- Job: hold an M8 x 1.25 bolt (6g) from behind the lips of steel strut channel, so that a bracket can be clamped to the front.
- Datum: the bolt's axis, midway between the lips.
- Lips: 2.5 mm thick, centred 12.35 mm to each side. The nut bears on their edges and must keep them from spreading.
- Mouth between the lips: 22.2 mm. The nut enters here.
- Inside walls: 18.15 mm to each side. Behind the lips there is at least 11.5 mm of depth.
- The nut turns with the clockwise bolt until it lies across the lips, then must stop by itself. No tool reaches it.
- Loads: 9.4 kN of clamp force at 15 N m, shared by the two lips; 2.0 kN along the channel.
- Mass: 30 g at most.
- Indoors, sometimes damp.
- 2,000,000 a year.

The nut has to pass a 22.2 mm mouth and then jam between walls 36.3 mm apart. I make it 35 mm long and 20 mm wide at most. Two opposite corners follow R19 arcs and sweep 35.4 mm, so they pass the walls. The other two stay nearly square, at 39.5 mm across, and stop the nut 4.5 degrees past square.

Clamping bends it beside the hole. At 6 mm thick the stress is 4,690 N x 10.05 mm / 69 mm³ = 683 MPa, so I use 16MnCr5, hardened after pressing to yield at about 850 MPa. An 8 mm nut would weigh about 37 g.

Two grooves, 4 mm between rims, hold the 2.5 mm lips and leave room for nearly all of the skew at the stop. Eight staggered teeth in each bite the lip edges against slip. At this volume they are coined, so every wall slopes and nothing is undercut. The teeth end 0.3 mm below the face, which spares them most knocks. Zinc plating guards against damp.

CAD program (CadQuery, mm):

```python
"""Channel nut."""

from math import asin, cos, degrees, radians, sin, tan
import cadquery as cq

LENGTH = 35
WIDTH = 19.5
THICKNESS = 6
TURN_R = 19  # the two turning corners, which start at the centre line and clear the channel's walls
CORNER_R = 0.8
EDGE_R = 0.4
GROOVE_CENTRES = 24.7
GROOVE_MOUTH = 4  # room for a lip with the nut at its stop, 4.5 degrees past square
GROOVE_FLOOR = 2.5
GROOVE_DEPTH = 1.7
ROLL_WIDTH = 1.5  # the face rolls down toward each rim
ROLL_DEPTH = 0.3
BULGE = 0.25
BULGE_R = 18
TEETH_PER_WALL = 4
TOOTH_PITCH = 5.2
TOOTH_BASE = 2.8
TOOTH_FLANK = 60  # degrees from the floor
FIRST_TOOTH_Y = -8.3
THREAD_D = 8
MOUTH_CHAMFER = 0.3  # on both faces
FLOOR_Z = THICKNESS - GROOVE_DEPTH
RIM_HEIGHT = GROOVE_DEPTH - ROLL_DEPTH
GROOVE_PLACES = [(side * GROOVE_CENTRES / 2, 0, FLOOR_Z) for side in (1, -1)]


def ends():
    """Both ends in plan: two turning corners and two stop corners, each pair diagonally opposite."""
    x = LENGTH / 2
    return (
        cq.Workplane("XY")
        .moveTo(x, 0)
        .lineTo(x, TURN_R)
        .lineTo(TURN_R - x, TURN_R)
        .tangentArcPoint((-x, 0), relative=False)
        .lineTo(-x, -TURN_R)
        .lineTo(x - TURN_R, -TURN_R)
        .tangentArcPoint((x, 0), relative=False)
        .close()
    )


def body():
    """The nut's outer shape, without grooves and hole."""
    # Flat bar, swollen at the four groove ends
    block = cq.Workplane("XY").box(LENGTH, WIDTH, THICKNESS, centered=(True, True, False))
    for side in (1, -1):
        centre = (0, side * (WIDTH / 2 + BULGE - BULGE_R), FLOOR_Z)
        bulges = (
            cq.Workplane(cq.Plane(origin=centre, xDir=(0, 0, -side), normal=(0, side, 0)))
            .pushPoints([(0, -GROOVE_CENTRES / 2), (0, GROOVE_CENTRES / 2)])
            .sphere(BULGE_R, angle1=degrees(asin(1 - BULGE / BULGE_R)), combine=False)
        )
        block = block.union(bulges)

    # Parted ends
    block = block.intersect(ends().extrude(THICKNESS))

    # Rounded corners and edges
    block = (
        block.faces("|X or %CYLINDER")
        .edges()
        .filter(lambda e: abs(e.Center().y) > WIDTH / 2 - CORNER_R)
        .fillet(CORNER_R)
    )
    return block.faces("|Z").edges().fillet(EDGE_R)


def tooth():
    """A tooth of the +x wall: its root is under that rim, its point under the other."""
    x = GROOVE_MOUTH / 2
    base_y = TOOTH_BASE / 2
    top_y = base_y - RIM_HEIGHT / tan(radians(TOOTH_FLANK))
    root = [(x, -base_y, 0), (x, base_y, 0), (x, top_y, RIM_HEIGHT), (x, -top_y, RIM_HEIGHT)]
    point = (-x, 0, 0)
    outlines = [root] + [[root[i - 1], root[i], point] for i in range(4)]
    faces = [
        cq.Face.makeFromWires(cq.Wire.makePolygon([cq.Vector(*p) for p in outline], close=True))
        for outline in outlines
    ]
    return cq.Workplane(obj=cq.Solid.makeSolid(cq.Shell.makeShell(faces)))


def groove():
    """The room of one toothed groove, along Y, with its floor at z = 0."""
    rim = (GROOVE_MOUTH / 2, RIM_HEIGHT)
    roll_x = GROOVE_MOUTH / 2 + ROLL_WIDTH
    roll_r = (ROLL_WIDTH**2 + ROLL_DEPTH**2) / (2 * ROLL_DEPTH)
    half_angle = asin(ROLL_WIDTH / roll_r) / 2
    roll_middle = (roll_x - roll_r * sin(half_angle), GROOVE_DEPTH - roll_r * (1 - cos(half_angle)))
    room = (
        cq.Workplane("XZ")
        .moveTo(0, 0)
        .lineTo(GROOVE_FLOOR / 2, 0)
        .lineTo(*rim)
        .threePointArc(roll_middle, (roll_x, GROOVE_DEPTH))
        .lineTo(roll_x, THICKNESS)
        .lineTo(0, THICKNESS)
        .mirrorY()
        .extrude(WIDTH / 2 + TOOTH_PITCH, both=True)
    )
    for n in range(2 * TEETH_PER_WALL):
        room = room.cut(
            tooth()
            .rotate((0, 0, 0), (0, 0, 1), 180 * n)
            .translate((0, FIRST_TOOTH_Y + n * TOOTH_PITCH / 2, 0))
        )
    return room


nut = body()
for place in GROOVE_PLACES:
    nut = nut.cut(groove().translate(place))
nut = nut.faces("<Z").workplane(origin=(0, 0, 0)).hole(THREAD_D)
nut = (
    nut.edges("%CIRCLE")
    .filter(lambda e: abs(e.radius() - THREAD_D / 2) < 1e-4)
    .chamfer(MOUTH_CHAMFER)
)

result = nut
```
